The upper bay of a furnace door has only air between a hot front plate and the painted steel skin that people touch, which must stay below 70 °C. Design a lining for the inside of that skin, to turn back radiant heat.

Datum: the middle of the door's width, at the height of its plug's axis. The bay begins at a cross rail, 216.5 mm up. A folded lip at the top comes down to 356.8 mm, and lips at the two sides leave 622 mm clear. All of these are welded in before the lining, which has to pass straight between them and lie on the skin. It is fixed from the open side only, and it carries nothing but itself. Height off the skin: 10 mm at most. One per door, 300 doors a year.

Radiation is turned back by a bright surface, so this is bare aluminium 1050. It needs no strength, and 0.5 mm is enough to handle. Adhesive holds it, since fixings would have to pierce the visible skin.

The sheet is 620 × 138 mm. That leaves 1 mm at each side lip and about 2 mm in height, so it drops in flat.

A flat sheet this thin would buckle in handling and lie on the skin all over. It is therefore dimpled: 342 cones, 8.4 mm wide at the foot, 6 mm at the top and 1.2 mm high, in staggered rows. They stiffen it, and the pockets behind them lift about a fifth of its area off the skin. The dimples point away from the skin, so the rest stays flat for the adhesive.

One punch makes every dimple, on a pitch of 16 × 14 mm, so a turret press does the work with one small forming tool, a punch and die made to this cone.

The part in FreeCAD (millimetres):

```python
"""Top liner.

The origin is the middle of the sheet's back, which lies on the skin 286 mm above the brief's datum.
Y points up the door, and the dimples point along +Z, away from the skin.
"""

import FreeCAD as App
import Part
from FreeCAD import Vector

LINER_T, DIMPLE_D, DIMPLE_H, DIMPLE_PITCH = 0.5, 6, 1.2, (16, 14)
TOP_LINER = (620, 138)


def grid(x_pitch, y_pitch, columns=2, rows=2):
    return [((i - (columns - 1) / 2) * x_pitch, (j - (rows - 1) / 2) * y_pitch) for i in range(columns) for j in range(rows)]


def dimples(size):
    columns, rows = int(size[0] / DIMPLE_PITCH[0] - 0.5), int(size[1] / DIMPLE_PITCH[1])
    return [(x + (-1) ** (k % rows) * DIMPLE_PITCH[0] / 4, y) for k, (x, y) in enumerate(grid(*DIMPLE_PITCH, columns, rows))]


def cones(points, z):
    return [Part.makeCone(DIMPLE_D / 2 + DIMPLE_H, DIMPLE_D / 2, DIMPLE_H, Vector(x, y, z)) for x, y in points]


size = TOP_LINER
points = dimples(size)

foil = Part.makeBox(size[0], size[1], LINER_T, Vector(-size[0] / 2, -size[1] / 2, 0))
foil = foil.fuse(cones(points, LINER_T)).removeSplitter()
foil = foil.cut(cones(points, 0))

result = foil
Part.show(result)
```
